- The moving handle of a blind rivet tool. It turns hand force into mandrel pull.
- Datum: pivot axis, with the tool latched; x runs toward the handle.
- Pivot pin: 7 mm. Cross pin: 9 mm, 13 mm in front of the pivot and 16° above level.
- Frame: cheeks 21.4 mm apart; inside of the web 21.7 mm below the pivot, flat for 17.4 mm of its width. A label panel stands 0.3 mm inward from one cheek, at x 11 to 43.
- Motion: opens 32°; must stop on the web 2° beyond latched.
- Stored nosepieces in 8.3 mm collars stand on the web at x 20.5, 47 and 73.5.
- A pulling case with a 16 mm head hangs on the cross pin. It is fitted from above, and broken stems leave that way.
- A return spring, 11.2 mm across and 13.8 mm wide, sits on the pivot and pushes up under the lever.
- A soft sleeve slides on from the handle's end.
- Loads: 5 kN at the cross pin, 360 N at x 200; 6.5 kN pull at worst.
- Yearly need: 100,000.

An inverted channel straddles the pulling case and the spring, and gives both pins two walls to bear on. It is blanked and formed from 1.9 mm C45, then hardened, tempered and powder coated.

The head is 20.4 mm wide, with 0.5 mm to each cheek for play and paint, but only 0.2 mm where it passes the label panel. Its back is cut open at the front, so the case can be lowered in and stems can leave.

Behind the head the channel narrows to 16.6 mm. Its heels, 33 to 41 mm behind the pivot, therefore land on the flat of the web and not in its bend, and between two collars.

The weakest section lies about 77 mm behind the pivot, where the channel is 13 mm deep. There 360 N × 123 mm over about 136 mm³, bends included, gives 326 MPa, or about 425 MPa at a 6.5 kN pull. That is why the steel is hardened and tempered.

Small barbs on the rims hold the sleeve.

CAD program (CadQuery, mm):

```python
"""Lever, latched. The origin lies 13 mm in front of the pivot axis and 24 mm below it; z points up."""

import math
import cadquery as cq

PIVOT_X, PIVOT_Z, ARM = 13, 24, 13  # arm: pivot to cross pin
ARM_ANGLE = 16  # the cross pin stands so far above the pivot when latched
SQUEEZE = 2  # further travel of the lever, from latched to its stop on the web
PIVOT_D = 7
CROSS_D = 9
PIN_PLAY = 0.2
FRAME_T, FRAME_W = 2.28, 26  # thickness and width
LEVER_T, SIDE_PLAY, LEVER_BEND, LEVER_END = 1.9, 0.5, 2.9, 228
LEVER_W = FRAME_W - 2 * (FRAME_T + SIDE_PLAY)
LEVER_BACK = [(-30, 38, 0), (24, 38, 100), (92, 46.8, 300), (169, 60.3, 450), (240, 60, 0)]
LEVER_PLAN = [(-30, LEVER_W / 2, 0), (27, LEVER_W / 2, 60), (46, 8.3, 60), (125, 8.3, 300), (240, 7.3, 0)]  # narrows so that its heels land on the flat of the web
LEVER_RIM = [(63, 24.5, 25), (90, 33.7, 90), (165, 48.6, 250), (LEVER_END, 52, 0)]
LEVER_NOSE = [(18, 35.5, 0), (-8, 35.5, 8.5), (-8, 17, 8), (4, 11, 10), (28, 11, 10)]
HEEL_X, HEEL_L, HEEL_R, HEEL_COAT = 46, 8, 3, 0.1  # the closed stop, with room for the coats
NOTCH_X, NOTCH_R = 20, 6  # opening in the back for the jaw case
BARB_X, BARB_L, BARB_H = 214, 5, 0.5  # on the rims, to keep the sleeve on


def swung(x, z, angle):
    """A point of the lever after it has opened by angle."""
    c, s = math.cos(math.radians(angle)), math.sin(math.radians(angle))
    dx, dz = x - PIVOT_X, z - PIVOT_Z
    return PIVOT_X + dx * c - dz * s, PIVOT_Z + dx * s + dz * c


def along(line, x):
    """The second coordinate of an outline or a plan at x, on one of its straights."""
    (x0, v0, _), (x1, v1, _) = next(pair for pair in zip(line, line[1:]) if pair[0][0] <= x < pair[1][0])
    return v0 + (v1 - v0) * (x - x0) / (x1 - x0)


def barbed(side, rim, up):
    """A side outline with a barb on the last straight of its rim."""
    k, foot = side.index(rim[-1]), along(rim, BARB_X)
    return [*side[:k], (BARB_X, foot, 0), (BARB_X, foot + up * BARB_H, 0), (BARB_X + BARB_L, along(rim, BARB_X + BARB_L), 0), *side[k:]]


CROSS_X, CROSS_Z = swung(PIVOT_X - ARM, PIVOT_Z, -ARM_ANGLE)
HEEL = [(*swung(x, FRAME_T + HEEL_COAT, SQUEEZE), HEEL_R) for x in (HEEL_X, HEEL_X + HEEL_L)]
LEVER_SIDE = [*LEVER_NOSE, *HEEL, *LEVER_RIM, (LEVER_END, 70, 0), (LEVER_NOSE[0][0], 70, 0)]


def both_sides(plan):
    return [(x, side * y, r) for side in (1, -1) for x, y, r in plan[::side]]


def outline(corners, plane="XZ", origin=(0, 0, 0)):
    """A closed wire from corners (u, v, radius), the first of them sharp."""
    wire = cq.Workplane(plane, origin=origin).moveTo(*corners[0][:2])
    for before, corner, after in zip(corners, corners[1:], [*corners[2:], corners[0]]):
        p, r = cq.Vector(*corner[:2]), corner[2]
        if r == 0:
            wire = wire.lineTo(p.x, p.y)
            continue
        back = (cq.Vector(*before[:2]) - p).normalized()
        ahead = (cq.Vector(*after[:2]) - p).normalized()
        setback = r / math.tan(back.getAngle(ahead) / 2)
        start, end = p + back * setback, p + ahead * setback
        wire = wire.lineTo(start.x, start.y).tangentArcPoint((end.x, end.y), relative=False)
    return wire.close()


def closed(line, z):
    """An open outline, closed along the level z."""
    return [(*line[0][:2], 0), *line[1:], (line[-1][0], z, 0), (line[0][0], z, 0)]


def channel(inset=0):
    """The solid that the outer skin of the lever wraps, inset all round."""
    back = [(x, z - inset, r) for x, z, r in LEVER_BACK]
    plan = [(x, y - inset, r) for x, y, r in LEVER_PLAN]
    return (
        outline(closed(back, -5))
        .extrude(FRAME_W, both=True)
        .intersect(outline(both_sides(plan), "XY").extrude(80, both=True))
        .edges()
        .filter(lambda e: e.Center().z > 30 and abs(e.tangentAt(0.5).x) > 0.9)
        .fillet(LEVER_BEND + LEVER_T - inset)
    )


half = LEVER_W / 2 - LEVER_T - 0.1
notch = outline(both_sides([(-20, half, 0), (NOTCH_X, half, NOTCH_R)]), "XY", (0, 0, PIVOT_Z)).extrude(20)

pins = (
    cq.Workplane("XZ")
    .moveTo(PIVOT_X, PIVOT_Z)
    .circle((PIVOT_D + PIN_PLAY) / 2)
    .moveTo(CROSS_X, CROSS_Z)
    .circle((CROSS_D + PIN_PLAY) / 2)
    .extrude(LEVER_W, both=True)
)

result = (
    channel()
    .cut(channel(LEVER_T))
    .intersect(outline(barbed(LEVER_SIDE, LEVER_RIM, -1)).extrude(LEVER_W, both=True))
    .cut(notch)
    .cut(pins)
)
```
